If a robot's column drive runs away, this part under the turning column strikes a fixed bar on the base and ends the swing. It must survive, since the bar is the piece meant to bend and be replaced.

- Column: ductile iron, machined face looking down; a 25 H7 hole, 24 mm deep, 222 mm from the axis.
- Bar: from 3 to 28 mm below that face. Its rubber buffers, Ø20, are centred 14 mm below the face.
- Force: about 21 kN sideways, from either side.
- Room: the base's roof is 30 mm below the face; toward the axis the base reaches out to radius 204.
- It must not drop out under vibration.
- 400 a year, in a dusty workshop.

The peg is a short cantilever. With 21 kN at 14 mm, its root sees 294 N m, and a 25 mm shank takes that at about 190 MPa. C45 stays elastic there, so the bar gives way first.

The shank is 25.04 mm for a press fit in the 25 H7 hole, which needs no screw that could shake loose. A tapered end starts it straight. It is 22 mm long, so it doesn't touch the bottom of the 24 mm hole. Instead the Ø28 head stops on the machined face and sets the depth.

The head is 20 mm high. It covers 17 mm of the bar's height, most of the buffer, and stays 10 mm above the base's roof. Being round, it meets the bar in the same way from both sides. All of it is turned from bar.

The part in CadQuery (millimetres):

```python
"""Stop peg, drawn upside down: z = 0 lies on the column's machined face, and the head's +z points down to the base."""

import cadquery as cq

PRESS = 0.02
PEG_D, PEG_DEPTH = 25, 22
PEG_SHANK = PEG_D + 2 * PRESS
STOP_PEG = {"outside": [(PEG_D - 1, -PEG_DEPTH), (PEG_SHANK, 1.5 - PEG_DEPTH), (PEG_SHANK, 0), (28, 0), (28, 19), (26, 20)]}

outside = STOP_PEG["outside"]
profile = [(0, outside[0][1]), *[(d / 2, z) for d, z in outside], (0, outside[-1][1])]

result = cq.Workplane("XZ").polyline(profile).close().revolve(360, (0, 0), (0, 1))
```
